- A porter pushes or steers a power wheelchair by this handle when its drive is off.
- It mounts on the rear face of a flat steel plate, 4 mm thick, in the backrest.
- Datum: a point on that face, on the chair's middle line; y runs up the plate.
- The plate reaches 105 mm to each side and from y -120 to 150. Its middle 98 mm is largely cut away.
- A moulded shell covers the plate, up to 31 mm behind it. It has two upright slots, 22 mm wide, centred 88 mm to each side, from y 26 to 110.
- Fingers need 40 mm behind the shell, at about y 215.
- Load: 330 N at the grip, forward or back, to move 219 kg on an 8° ramp.
- Only the plate's front face is open to a tool once the shell is on.
- Yearly need: 500.

One solid 20 mm bar of 6061, bent into a hoop in the softer T4 state and then aged to T6, makes grip, legs and feet without a weld. The legs stand 88 mm to each side and pass the 22 mm slots with 1 mm to spare. They lean 21° away from the plate, which puts the grip's centre 83 mm behind it. The corners are bent to 54 mm.

Below the slots each leg bends into a foot that lies along the plate. The foot is milled 3 mm deep to a flat, so it bears on a face and not on a line. Two M6 threads in each foot, 44 mm apart, take screws from the plate's front.

The weakest section is at the upper thread. A backward pull of 165 N per leg, 214 mm above it, gives 35 N m. With flat and hole taken off, the bar sees about 100 MPa, well below the yield of 6061-T6. Powder coat finishes the grip.

The part in build123d (millimetres):

```python
"""Push handle. A bent rod whose feet are milled to lie on XY."""

import math
from build123d import *

SIDES = (-1, 1)  # left, right
HANDLE_D = 20
HANDLE_Y = 88
HANDLE_BEND = 54
HANDLE_LEAN = 21
HANDLE_L = 231
HANDLE_LIFT, HANDLE_TOE, HANDLE_SCREWS = 7, -56, [(s * HANDLE_Y, up) for s in SIDES for up in (-42, 2)]  # each leg bends into a foot that lies along the back plate


def cosd(angle):
    return math.cos(math.radians(angle))


def sind(angle):
    return math.sin(math.radians(angle))


HANDLE_WAY = Vector(0, cosd(HANDLE_LEAN), sind(HANDLE_LEAN))


def handle_corners():
    half = [Vector(-HANDLE_Y, HANDLE_TOE, HANDLE_LIFT), *(Vector(-HANDLE_Y, 0, 0) + HANDLE_WAY * along for along in (HANDLE_LIFT / sind(HANDLE_LEAN), HANDLE_L))]
    return half + [Vector(-p.X, p.Y, p.Z) for p in half[::-1]]


with BuildPart() as part:
    with BuildLine() as path:
        FilletPolyline(*handle_corners(), radius=HANDLE_BEND)
    with BuildSketch(Plane(handle_corners()[0], z_dir=(0, 1, 0))):
        Circle(HANDLE_D / 2)
    sweep(path=path.wire())
    split(bisect_by=Plane.XY)
    with Locations(*HANDLE_SCREWS):
        Hole(3)

result = part.part
```
